This plate closes a welded pedestal and carries a robot's base. Datum: the plate's centre and upper face, x forward, y left.

- Below: a 300 mm square column with 50 mm corner radii, and ribs on the centre lines reaching 195 mm out. All are welded on.
- Above: a flat base, 343 mm square, held by four M16 bolts on a 292 mm square. They reach 19 mm below the datum face.
- Two 10 × 30 mm dowels at (160, −15) and (160, 80), half buried, must be removable from below.
- For service, a motor above is lowered into the plate: keep x ±64, y −146 to 74 open, with corner radii of 10 mm at most.
- Loads: 2.1 kN m tilting, 1.2 kN m twisting.
- The seat must be flat after welding.

Welding will pull any plate out of flat, so the seat is finished last. A 20 mm S235 blank is laser cut with its motor opening, welded, then faced to 19 mm. The bolt and dowel holes follow in the same set-up.

At 400 mm square it covers the robot's base and leaves 5 mm beyond the ribs for weld.

The M16 threads go right through, so the bolts use all 19 mm, about 1.2 diameters. Tilted across the diagonal, one bolt sees 2,100/0.413 = 5.1 kN, which is light for M16.

Each dowel hole is 16 mm deep and continues as a 6.8 mm hole. The shoulder keeps the dowel from dropping through, and a punch drives it out from below.

CAD program (build123d, mm):

```python
"""Top plate. z = 0 is its underside; the brief's datum face lies at z = 19."""

import math
from build123d import *

def level(z, x=0, y=0):
    """A plane that looks up."""
    return Plane((x, y, z), x_dir=(1, 0, 0), z_dir=(0, 0, 1))


def spots(at, *points):
    return [at.location * Pos(*point) for point in points]


def corners_of(at, width, height):
    return spots(at, *((u * width / 2, v * height / 2) for u, v in ((1, 1), (-1, 1), (-1, -1), (1, -1))))


def raised(places, height):
    return [place * Pos(0, 0, height) for place in places]


HUB_DOWEL = (10, 30)
TOP_PLATE = 400
MOTOR_PIT = (-64, 64, -146, 74)  # the opening's x and y limits: the motor above is lowered into it for service
TOP_T = 19  # the top plate, faced after welding
BASE_SPAN = 292
BASE_DOWELS, KNOCK_OUT = spots(Plane.XY, (160, -15), (160, 80)), 6.8  # each stands on a shoulder, over a hole for a punch


def outline(points, radii=0):
    """A polygon with rounded corners: one radius, or one for each corner."""
    with BuildSketch() as sketch:
        Polygon(*points, align=None)
        for point, radius in zip(points, radii if isinstance(radii, (tuple, list)) else [radii] * len(points)):
            if radius:
                fillet(sketch.vertices().sort_by_distance((*point, 0))[0], radius)
    face = sketch.face()
    return face if face.normal_at().Z > 0 else -face


def rectangle(u0, u1, v0, v1):
    return [(u0, v0), (u1, v0), (u1, v1), (u0, v1)]


def broken(profile):
    """A turned section (diameter, height, chamfer), as (radius, height) with its chamfers cut."""
    points, out = [Vector(d / 2, z) for d, z, *_ in profile], []
    for k, (corner, (_, _, *cut)) in enumerate(zip(points, profile)):
        near = (points[k - 1], points[(k + 1) % len(points)])
        out += [corner + (other - corner).normalized() * cut[0] for other in near] if cut else [corner]
    return [(p.X, p.Y) for p in out]


def turn(profile, at=Plane.XY, mode=Mode.ADD):
    """Revolves a section of (diameter, height, chamfer) about the plane's normal."""
    revolve(Plane(at.origin, x_dir=at.x_dir, z_dir=-at.y_dir) * outline(broken(profile)), Axis(at.origin, at.z_dir), mode=mode)


def cone(at, *steps, mode=Mode.ADD):
    """A solid of revolution through (diameter, height)."""
    turn([(0, steps[0][1]), *(step for step in steps if step[0]), (0, steps[-1][1])], at, mode)


def pierce(places, *steps):
    """A stepped hole (diameter, depth) under each place."""
    with BuildPart() as tool:
        cone(Plane.XY, *((d, -depth) for d, depth in steps))
    with Locations(*places):
        add(tool.part, mode=Mode.SUBTRACT)


def point_of(diameter):
    return diameter / 2 * math.tan(math.radians(20))


def drill(places, diameter, depth, above=0, blind=False):
    pierce(places, (diameter, -above), (diameter, depth), *[(0, depth + point_of(diameter))] * blind)


def dowel_holes(places, dowel):
    drill(places, dowel[0], dowel[1] / 2 + 1, blind=True)


def top_plate_flat():
    with BuildSketch() as plate:
        RectangleRounded(TOP_PLATE, TOP_PLATE, 5)
        add(outline(rectangle(*MOTOR_PIT), 10), mode=Mode.SUBTRACT)
    return plate.sketch


with BuildPart() as plate:
    extrude(top_plate_flat(), TOP_T)
    drill(corners_of(level(TOP_T), BASE_SPAN, BASE_SPAN), 16, TOP_T)
    dowel_holes(raised(BASE_DOWELS, TOP_T), HUB_DOWEL)
    drill(raised(BASE_DOWELS, TOP_T), KNOCK_OUT, TOP_T)

result = plate.part
```
